An underwater vehicle's tether, three 7 mm lines, comes aboard over a frame rail. This part guides the lines and takes their pull. Datum: middle of the rail's top; x outboard, y aft, z up.

- Side rail: 25.4 wide, along y, with a 6.5 slot for M5 nuts in the middle of its top.
- Cross rail: runs inboard, aft face at y -35, top at z 0, with the same slot 12.7 down that face.
- A post stands from y +30.8.
- The lines sit in a split rubber bush, 21 diameter and 40 long. A separate upper clamp half, 40 wide, has a 20.4 bore 44 long and four M4 x 20 screws on a 30 square, which go into melted-in M4 inserts, 8 long, in this part.
- The lines are threaded in lengthwise, and mustn't touch the rail.
- Pulls: 490 N outboard at the clamp; 150 N outboard and down at clamp or mouth; 150 N aft at the mouth.
- Fresh water, 100 m. Two a year.

A closed, bent tube with two feet and half a clamp is one piece if it is powder-printed in PA12, and two a year justify no mould.

Three touching 7 mm lines need 15.1 mm, so the bore is 16.6. The 3.2 wall gives 23 outside. The tube bends 50° at a 45 radius and passes the rail's corner by about 2 mm.

The clamp sits 100 inboard and 37 up. Its 20.4 pocket squeezes the bush, and 3 mm lips at both ends keep the bush from sliding out. The four insert holes are 5.6 in diameter, to suit the usual M4 insert: 5 would be 0.6 too small, and the melted plastic would well up round it. Hauling tips the part with 490 × 0.037 = 18 N m. One foot alone would take all of that on the side rail, so a second stands on the cross rail: over 100 mm the couple is about 180 N. A beam, a leg and a 14 thick web tie clamp and feet together.

At the mouth, 150 N aft on a 45 lever gives 150 × 45/870 = 8 MPa. This pull also bends the lines 90°, and a square edge there could cut their jackets and kink them. So the last 20 mm of the tube flare at a 20 radius, to 56.6 across at the rim, with the 3.2 wall carried round; the rim still clears the rail by 3 mm. The bush's grip on the lines still needs a pull test.

The model, in CadQuery:

```python
"""Tether sleeve."""

import math
import cadquery as cq

BAR = 25.4
CLEAR = {2: 2.4, 3: 3.4, 4: 4.5, 5: 5.5, 6: 6.6}  # clearance holes by thread
TUBE_Y = 143
TUBE_L = 477
TUBE_END = TUBE_Y + TUBE_L
SLEEVE_OD = 23
SLEEVE_ID = 16.6
FLARE_R = 20  # the tube's last 20 mm flare at this radius, and the lines bend over it
SLEEVE_Y, SLEEVE_RISE, SLEEVE_RUN, SLEEVE_BEND, SLEEVE_ANGLE, SLEEVE_DROP = 655, 37, (-75, -22), 45, 50, 42
SLEEVE_SCREW_Y, SLEEVE_FOOT, STAY_SCREW_X = 17, 8, 15  # one foot stands on the side rail and one behind the cross rail
GRIP_L = 50
GRIP_W = 40
GRIP_H = 14
GRIP_PITCH = (30, 30)
GRIP_INSERT = (5.6, 8)  # hole for a melted-in M4 insert, and the insert's length
GRIP_X = SLEEVE_RUN[0] - GRIP_L / 2
GRIP_BORE = 20.4
GRIP_ROOM = 44


def brick(x, y, z):
    """A box between the given limits."""
    return (
        cq.Workplane("XY")
        .box(abs(x[1] - x[0]), abs(y[1] - y[0]), abs(z[1] - z[0]))
        .translate((sum(x) / 2, sum(y) / 2, sum(z) / 2))
    )


a = math.radians(SLEEVE_ANGLE)
BEND_END = (SLEEVE_RUN[1] + SLEEVE_BEND * math.sin(a), SLEEVE_RISE - SLEEVE_BEND * (1 - math.cos(a)))
SLEEVE_END = (
    BEND_END[0] + (SLEEVE_DROP - FLARE_R) * math.cos(a),
    BEND_END[1] - (SLEEVE_DROP - FLARE_R) * math.sin(a),
)


def sleeve_path():
    """The tether's way over the port rail to the flare, from the middle of the rail's top."""
    middle = (
        SLEEVE_RUN[1] + SLEEVE_BEND * math.sin(a / 2),
        SLEEVE_RISE - SLEEVE_BEND * (1 - math.cos(a / 2)),
    )
    return (
        cq.Workplane("XZ")
        .moveTo(SLEEVE_RUN[0], SLEEVE_RISE)
        .lineTo(SLEEVE_RUN[1], SLEEVE_RISE)
        .threePointArc(middle, BEND_END)
        .lineTo(*SLEEVE_END)
    )


def sleeve_rod(d):
    """A round rod along the tether's way."""
    return cq.Workplane("YZ", origin=MOUTH).circle(d / 2).sweep(sleeve_path())


GRIP = (GRIP_X, 0, SLEEVE_RISE)
MOUTH = (SLEEVE_RUN[0], 0, SLEEVE_RISE)
STAY_Y = TUBE_END - SLEEVE_Y  # the rear cross rail's aft face


def grip_half(hole, depth):
    """Half of the clamp that takes the tether's pull."""
    half = cq.Workplane("XY", origin=GRIP).rect(GRIP_L, GRIP_W).extrude(-GRIP_H).edges("|Z").fillet(2)
    for d, span in ((SLEEVE_ID, GRIP_L), (GRIP_BORE, GRIP_ROOM)):
        half = half.cut(cq.Workplane("YZ", origin=GRIP).circle(d / 2).extrude(span / 2, both=True))
    screws = cq.Workplane("XY", origin=GRIP).rarray(*GRIP_PITCH, 2, 2).circle(hole / 2).extrude(-depth)
    return half.cut(screws)


# z = 0 is where it leaves the tube, and it opens upward
FLARE_X = SLEEVE_ID / 2 + FLARE_R
FLARE_IN = FLARE_R - (SLEEVE_OD - SLEEVE_ID) / 2
c = math.sqrt(0.5)
flare = (
    cq.Workplane("XZ")
    .moveTo(FLARE_X - FLARE_R, 0)
    .threePointArc((FLARE_X - FLARE_R * c, FLARE_R * c), (FLARE_X, FLARE_R))
    .lineTo(FLARE_X, FLARE_IN)
    .threePointArc((FLARE_X - FLARE_IN * c, FLARE_IN * c), (FLARE_X - FLARE_IN, 0))
    .close()
    .revolve(360, (0, 0), (0, 1))
)

part = (
    cq.Workplane("XY")
    .rect(BAR - 1, 2 * SLEEVE_SCREW_Y + 14)
    .extrude(SLEEVE_FOOT)
    .edges("|Z")
    .fillet(4)
)
part = part.union(brick((-12, 10), (-9, 9), (0, SLEEVE_RISE - 10)))
# a beam, a leg and a collar brace the clamp
part = part.union(brick((GRIP_X, 0), (-10, 10), (0, 10)))
part = part.union(brick((GRIP_X - 15, SLEEVE_RUN[0] + 10), (-12, 12), (0, SLEEVE_RISE - GRIP_BORE / 2 - 1)))
part = part.union(cq.Workplane("YZ", origin=MOUTH).circle(GRIP_H + 1).extrude(8))
part = part.union(
    brick((GRIP_X - STAY_SCREW_X - 8, GRIP_X + STAY_SCREW_X + 8), (STAY_Y, STAY_Y + SLEEVE_FOOT), (1 - BAR, 0))
)
# the stay to the cross rail
part = part.union(
    cq.Workplane("YZ", origin=(GRIP_X, 0, 0))
    .polyline([(STAY_Y + 1, 1 - BAR), (STAY_Y + SLEEVE_FOOT, 1 - BAR), (12, 0), (0, 22), (-12, 22), (STAY_Y + 1, 0)])
    .close()
    .extrude(7, both=True)
)
part = part.union(sleeve_rod(SLEEVE_OD)).cut(sleeve_rod(SLEEVE_ID))
part = part.union(
    flare.rotate((0, 0, 0), (0, 1, 0), 90 + SLEEVE_ANGLE).translate((SLEEVE_END[0], 0, SLEEVE_END[1]))
)
part = part.cut(
    cq.Workplane("XY")
    .pushPoints([(0, -SLEEVE_SCREW_Y), (0, SLEEVE_SCREW_Y)])
    .circle(CLEAR[5] / 2)
    .extrude(SLEEVE_FOOT)
)
part = part.cut(
    cq.Workplane("XZ", origin=(GRIP_X, STAY_Y, -BAR / 2))
    .pushPoints([(-STAY_SCREW_X, 0), (STAY_SCREW_X, 0)])
    .circle(CLEAR[5] / 2)
    .extrude(-SLEEVE_FOOT)
)
part = part.union(grip_half(GRIP_INSERT[0], GRIP_INSERT[1] + 1.5))

result = part
```
